Four check valves control the gas in our two-stage vacuum pump, which makes 6,000 a year. Each needs the same closing element, which fits a round recess 22 mm across.

Measured from the recess's axis, the faces clamp it between 18 and 21.8 mm diameter and leave a 1 mm gap there. On one side is a flat seat, with four holes that all lie within a circle of 10.9 mm. On the other side is a free space 18 mm across, with a stop that allows 1.3 mm of lift in the two outlet valves and 1.1 mm in the two inlet valves.

The valve opens and shuts 1,400 times a minute. It must also shut near 5 mbar, where the gas hardly pushes. When shut it holds up to 2 bar: exhaust at 1 bar gauge against vacuum.

Water, ethanol and dilute acid pass through, at room temperatures of 5 to 40 °C. Technicians take the valves apart for wiping, so wrong fitting should be impossible.

At 5 mbar the gas presses on a 12.5 mm flap with only 0.0005 N/mm² × 123 mm² = 0.06 N. The valve therefore has to close by its own spring. I make rim, hinge and flap from one piece of rubber sheet, and the bent hinge brings the flap back.

The rim is 21.8 mm outside and 18 mm inside, as wide as the clamping faces. At 1.2 mm thick it is squeezed by 0.2 mm in the 1 mm gap, so it seals without a separate gasket.

The flap is 12.5 mm across and overlaps the seat's holes by 0.8 mm. Around it a gap of 2.75 mm lets the gas by. The hinge is 8 mm wide, with 0.8 mm radii at its corners, where a sharp cut would start a tear.

The disc is flat and the same on both faces, so it works either side up and turned any way.

Perfluoroelastomer withstands acid and solvent. A steel-rule die cuts the whole outline from cured sheet.

CAD program (build123d, mm):

```python
"""Valve disc."""

from build123d import *

CUT = Mode.SUBTRACT
DISC_D = 21.8
DISC_T = 1.2
FLAP_D = 12.5
FLAP_NECK = 8
CAGE_D = 18


def disc_outline():
    """It works either side up, and turned any way."""
    with BuildSketch() as outline:
        Circle(DISC_D / 2)
        Circle(CAGE_D / 2, mode=CUT)
        Circle(FLAP_D / 2)
        Rectangle(FLAP_NECK, CAGE_D / 2, align=(Align.CENTER, Align.MAX))
        fillet([v for v in outline.vertices() if v.Y < -1], 0.8)
    return outline.sketch


with BuildPart() as disc:
    extrude(disc_outline(), DISC_T)

result = disc.part
```
